- Holds two arc magnets in a motor can by pushing them apart at the top, so that their lower edges rest against fixed stops.
- Datum: the can's front outer face; its floor's inner face is at 0.8 mm.
- Magnet edges: 6.4 mm apart, parallel, from 3.7 to 22.2 mm.
- Can's upper flat: 6.9 mm above the motor axis.
- Rotor: 12.6 mm across, turning from 4.1 mm on. Nothing may touch it.
- Load to resist: a stalled motor pushes each magnet round with about 0.7 N.
- It goes in from the open rear, after the magnets, and is never adjusted.
- 20,000 a year, dry, inside a closed motor.

The gap between the magnets is long and shallow, which suits a hairpin of round wire. I use 0.8 mm hard 301 stainless, bent in one plane and left open wider than it sits.

Each leg opens 4° further when free. I estimate 3.3 N at each tip, over four times the 0.7 N that a stall brings. The bending stress is then 3.3 × 12/0.050 = 790 MPa, which hard spring wire bears.

The bow has to face the front. Across the middle of the flat the wire comes within 6.1 mm of the axis, and the rotor reaches 6.3 mm. So the bow lies ahead of the rotor, 0.2 mm off the can's floor. The legs stand further out to the sides, where they clear it by almost 0.4 mm. They are 12 mm long, so their tips press near the middle of the magnets. The bends have a 2 mm radius.

The model, in CadQuery:

```python
"""Magnet spring. A hairpin in the XZ plane, its bow at z = 0 and its legs toward -Z.

-Z points to the can's open rear. The origin, in the middle of the bow's wire, lies 1.4 mm behind the can's front
outer face and 6.5 mm above the motor axis. The spring is drawn as it sits; free, its legs stand wider.
"""

import cadquery as cq

MAGNET_EDGE = 3.2
SPRING_WIRE = 0.8
SPRING_LEG = 12
SPRING_R = 2
SPRING_X = MAGNET_EDGE - SPRING_WIRE / 2

wire = (
    cq.Workplane("XZ")
    .moveTo(-SPRING_X, -SPRING_LEG)
    .lineTo(-SPRING_X, -SPRING_R)
    .tangentArcPoint((-SPRING_X + SPRING_R, 0), relative=False)
    .lineTo(SPRING_X - SPRING_R, 0)
    .tangentArcPoint((SPRING_X, -SPRING_R), relative=False)
    .lineTo(SPRING_X, -SPRING_LEG)
)

spring = (
    cq.Workplane("XY", origin=(-SPRING_X, 0, -SPRING_LEG))
    .circle(SPRING_WIRE / 2)
    .sweep(wire)
)

result = spring
```
